We need a window for the rear flanks of a robot vacuum cleaner. Behind each one an infrared receiver looks straight back for the charging station's 38 kHz beacon, and the owner shouldn't see the electronics.

Measure from the robot's upright centre axis and the floor. At 57 mm height the flank's outer face has a radius of 174.6 mm; it leans inward by 0.6 degrees as it rises, and the wall is 3 mm thick. The opening runs straight through it sideways, not square to the surface. It spans 113 to 129 mm behind the centre and 51 to 63 mm in height, with 4 mm corners. The opposite flank has the mirrored opening. The windows are glued in.

Nothing may stand proud, as the robot brushes along furniture. Indoor use, wiped with a damp cloth. 120,000 a year, two to a robot.

The pane must look black and still pass infrared, so it is injection moulded in polycarbonate with a dye that does both.

It is a piece of a ring, 2 mm thick, with an outer radius of 174.5 mm. That is 0.1 mm under the flank at mid-height. The flank's lean changes its radius by only 0.06 mm from there to the window's upper edge, so the pane as drawn stays below the surface everywhere, at the upper edge by 0.04 mm. But the straight opening has no ledge to set its depth, and glued in 0.06 mm too far out it would stand proud there. A curved nest against the flank's outside must therefore hold it while the glue sets, 0.2 mm further in than drawn; the wall leaves 0.9 mm free behind it.

Its ends run sideways, parallel to the opening, with 0.05 mm of play all round. Because the flank stands at about 44 degrees there, a 15.9 mm wide outline becomes some 22 mm along the curve.

I keep the curve a plain cylinder and leave out the lean. The piece is then symmetrical about its mid-height, and turned upside down it fits the opposite flank. One mould serves both sides.

The model, in build123d:

```python
"""Rear window, drawn facing -y. z runs up the robot's centre axis from the floor.

A turn of +134 degrees about that axis brings it into the flank at +x, where +y points to the robot's back.
"""

import math
from build123d import *

DRAFT = 1
DEEP_DRAFT = 0.6
RADIUS = 175
RIM_Z = 21.5
EYE_Z = 57
WINDOW_H = 12
REAR_ANGLE = 44
REAR_WINDOW = (113, 129)


def tan(angle):
    return math.tan(math.radians(angle))


AFT = Plane((0, 0, 0), (-1, 0, 0), (0, 1, 0))  # sketches in (-x, z), extruded along y


def rect(x0, x1, y0, y1, radius=0):
    with BuildSketch() as sketch:
        with Locations(((x0 + x1) / 2, (y0 + y1) / 2)):
            if radius:
                RectangleRounded(abs(x1 - x0), abs(y1 - y0), radius)
            else:
                Rectangle(abs(x1 - x0), abs(y1 - y0))
    return sketch.sketch


def polygon(points, radius=0):
    area = sum(a[0] * b[1] - b[0] * a[1] for a, b in zip(points, [*points[1:], points[0]]))
    with BuildSketch() as sketch:
        Polygon(*(points if area > 0 else points[::-1]), align=None)
        if radius:
            fillet(sketch.vertices(), radius)
    return sketch.sketch


def prism(sketch, z0, z1, taper=DRAFT, on=Plane.XY):
    """The sketch at height z0, extruded to z1; it narrows on the way by the draft."""
    way, solids = Vector(0, 0, z1 - z0), []
    for face in sketch.faces():
        solid = Solid.extrude(Pos(0, 0, z0) * face, way)
        if taper:
            sides = [f for f in solid.faces() if abs(f.normal_at().Z) < 0.5]
            solid = solid.draft(sides, Plane((0, 0, z0), z_dir=way), taper)
        solids.append(on.location * solid)
    return Part(solids)


def spun(profile, at=(0, 0)):
    """A (radius, z) profile revolved about an upright axis."""
    with BuildPart() as body:
        with BuildSketch(Plane.XZ):
            add(polygon(profile) if isinstance(profile, list) else profile)
        revolve(axis=Axis.Z)
    return Pos(*at) * body.part.rotate(Axis.Z, 97)


def flank_r(z):
    return RADIUS - (z - RIM_Z) * tan(DEEP_DRAFT)


def window_opening(span, play=0):
    return prism(rect(-span[0] - play, -span[1] + play, EYE_Z - WINDOW_H / 2 + play, EYE_Z + WINDOW_H / 2 - play, 4 - play), -60, -190, 0, AFT)


span = REAR_WINDOW
turn = REAR_ANGLE

with BuildPart() as window:
    add(spun([(flank_r(EYE_Z) - r, z) for r, z in ((0.1, 40), (0.1, 70), (2.1, 70), (2.1, 40))]))
    add(Rot(0, 0, -turn) * window_opening(span, 0.05), mode=Mode.INTERSECT)

result = window.part
```
